Two posts of a gantry carry a control cabinet on their outer side. The cabinet's cables have to reach the machine's base out of sight and out of harm. Heights are from the post's lower end.

- The post stands on the base and ends under a top member at 1,690 mm. Both are 40 mm wide.
- A brace meets it from 620 to 660 mm.
- The cabinet, 286 mm deep and 50 kg for the pair of posts, hangs on M10 bolts at 1,360 and 1,660 mm, which pass right through.
- The cabinet's back has 27 mm cable openings at 1,205, 1,250 and 1,295 mm. Heater, signal and ultrasonic leads should keep apart. Rubber grommets line the holes that cables pass through.
- The cables leave on the inner side, close above the base.
- Side load at the top: 250 N.
- One design for both posts, 24 a year.

The post has to be both column and cable duct, so a hollow section does both jobs. I take S235 box section 40 x 40 x 2.5, sawn to 1,690 mm, drilled, welded into the frame and painted.

Three 27 mm holes in the outer wall match the cabinet's openings. Three more in the inner wall, at 50, 95 and 140 mm, let the leads out near the base. Each pair of holes makes one lane, so the three kinds of lead enter and leave apart. Between the holes, from 140 to 1,205 mm, they hang in one 35 mm bore with nothing to part them, so for more than a metre the lanes alone do not keep them apart, and plain ultrasonic leads could disturb the signals. I therefore ask the wiring's designer for screened ultrasonic leads of 5 mm and a screened signal cable of 8 mm, with every screen earthed in the cabinet. The signal cable's screen also guards it from the heater leads, which can stay plain.

The M10 bolts would crush a thin tube. The holes at 1,360 and 1,660 mm are therefore 20.4 mm through both walls, for welded-in sleeves of 20 mm.

Above the brace, 250 N over 1,030 mm with both ends held gives 129 N m, or 31 MPa. Across the upper bolt holes it is at most 52 MPa, with the sleeves left out of the sum. The cabinet's weight acts about 163 mm outside the post's middle and adds up to 40 N m to each post. Even if the section at those holes took all of it, the stress would be 70 MPa, against a yield of 235 MPa. The upper cable holes lie near the middle of that length, where the bending is small. Both posts get every hole, so there is only one part to make, though one post needs fewer lanes.

CAD program (FreeCAD, mm):

```python
"""Cabinet post. Carries the cabinet, and is the trunking from it down to the base.

The post lies along x about its middle, its upper end toward +x and its outer wall toward -z.
Heights in the constants are from the floor; less BASE_TOP they are from the post's lower end.
Between the cable holes all leads share one bore, so the ultrasonic leads and the signal cable must be screened.
"""

import FreeCAD as App
import Part
from FreeCAD import Vector

POST_TUBE = (40, 40, 2.5)
POST = POST_TUBE[0]
WELD_GAP = 0.4  # on the diameter of a hole that a pipe is welded into
CRUSH_D = 20
CRUSH_HOLE = CRUSH_D + WELD_GAP
BASE_TOP = 140
GANTRY_TOP = 1870
CABLE_HOLE, CABLE_IN_Z, CABLE_OUT_Z = 27, (1345, 1390, 1435), (190, 235, 280)
CAB_BOLT_Z = (1500, 1800)


def rounds(d, z, spots):
    """Round bosses between two heights above the plane."""
    return [Part.makeCylinder(d / 2, abs(z[1] - z[0]), Vector(u, v, min(z))) for u, v in spots]


def rounded_bar(w, h, length, radius):
    """Solid bar along x about its middle, its long edges rounded."""
    bar = Part.makeBox(length, w, h, Vector(-length / 2, -w / 2, -h / 2))
    return bar.makeFillet(radius, [e for e in bar.Edges if e.BoundBox.XLength > length / 2])


def tube(section, length):
    """Box section along x about its middle."""
    w, h, wall = section
    outer = rounded_bar(w, h, length, 2 * wall)
    inner = rounded_bar(w - 2 * wall, h - 2 * wall, length, wall)
    return outer.cut(inner)


GANTRY_POST_Z = (BASE_TOP, GANTRY_TOP - POST)


def mid(ends):
    return (ends[0] + ends[1]) / 2


def span(ends):
    return ends[1] - ends[0]


part = tube(POST_TUBE, span(GANTRY_POST_Z))
for d, reach, heights in ((CRUSH_HOLE, (-POST, POST), CAB_BOLT_Z), (CABLE_HOLE, (-POST, 0), CABLE_IN_Z), (CABLE_HOLE, (0, POST), CABLE_OUT_Z)):
    part = part.cut(rounds(d, reach, [(z - mid(GANTRY_POST_Z), 0) for z in heights]))

result = part
Part.show(result)
```
